Three legs of an air-sprung table each carry a levelling valve beside the spring. This part holds the valve.

Datum: the leg's axis and the top face of its steel cap, 204 mm across. The cap has two M6 threads, 10 mm deep, on a 90 mm radius, 15° either side of the line to the valve. The valve's axis is at 120 mm and its base 8 mm above the cap. The base measures 25 mm along that line and 50 mm across it, with an M5 thread 18 mm to each side of the axis. An air fitting, 16 mm across flats, points down from its middle.

The spring's collar, 156 mm across, stands on the cap. The part must go on and come off with the spring in place.

The valve's lever pushes up on the table with about 10 N, 54 mm to one side. Movement here shifts the table's height, which each valve holds to 0.3 mm. Indoors; 900 a year.

The valve's base must stand 8 mm above the cap, so a flat 8 mm plate sets that height without spacers or bends. It is laser cut from S355 with all its holes, then powder coated.

The inner edge is an open arc of 80 mm radius. It clears the collar by 2 mm, and because it is open the shelf slides in from the side with the spring in place.

From the cap the plate narrows to 56 mm at its outer end, 3 mm more than the base on each side. A 20 mm hole passes the fitting, which is 18.5 mm across its corners. The screw holes are 6.6 mm for M6 and 5.8 mm for M5, so the valve can be shifted a little before tightening.

The valve hangs 19 mm beyond the cap's flat. Across the three holes there, 33 mm of width remains. Twist under 10 N at 54 mm lets the lever's tip move about 540 x 19 x 54 / (80,000 x 5,632) = 0.001 mm, far below 0.3 mm.

The model, in OpenSCAD:

```openscad
// Valve shelf.

$fn = 96;

CAP_D = 204;
CAP_CIRCLE = 180;
CAP_SCREW = 6;
SHELF_ANGLE = 15;
SHELF_T = 8;
SHELF_BORE = 160;
SHELF_HOLE = 20;
SHELF_MARGIN = 8;
SHELF_R = 3;
VALVE_REACH = 120;
VALVE_L = 50;
VALVE_W = 25;
VALVE_SCREW = 5;
VALVE_SCREWS_X = 18;
CLEARANCE = [[3, 3.4], [5, 5.8], [6, 6.6]];

function polar(r, angle) = [r * cos(angle), r * sin(angle)];

module on_shelf() {
    translate([VALVE_REACH, 0]) rotate(-90) children();
}

corners = [for (side = [-1, 1])
    [VALVE_REACH + VALVE_W / 2 + SHELF_R, side * (VALVE_L / 2 + SHELF_R)]];

module flat() {
    difference() {
        offset(r = SHELF_R) offset(delta = -SHELF_R)
            difference() {
                polygon([
                    [0, 0],
                    polar(CAP_D / 2, -SHELF_ANGLE - SHELF_MARGIN),
                    corners[0],
                    corners[1],
                    polar(CAP_D / 2, SHELF_ANGLE + SHELF_MARGIN)
                ]);
                circle(d = SHELF_BORE, $fn = 360);
            }
        for (side = [-1, 1])
            translate(polar(CAP_CIRCLE / 2, side * SHELF_ANGLE))
                circle(d = lookup(CAP_SCREW, CLEARANCE));
        on_shelf() {
            circle(d = SHELF_HOLE);
            for (x = [-VALVE_SCREWS_X, VALVE_SCREWS_X])
                translate([x, 0]) circle(d = lookup(VALVE_SCREW, CLEARANCE));
        }
    }
}

linear_extrude(height = SHELF_T) flat();
```
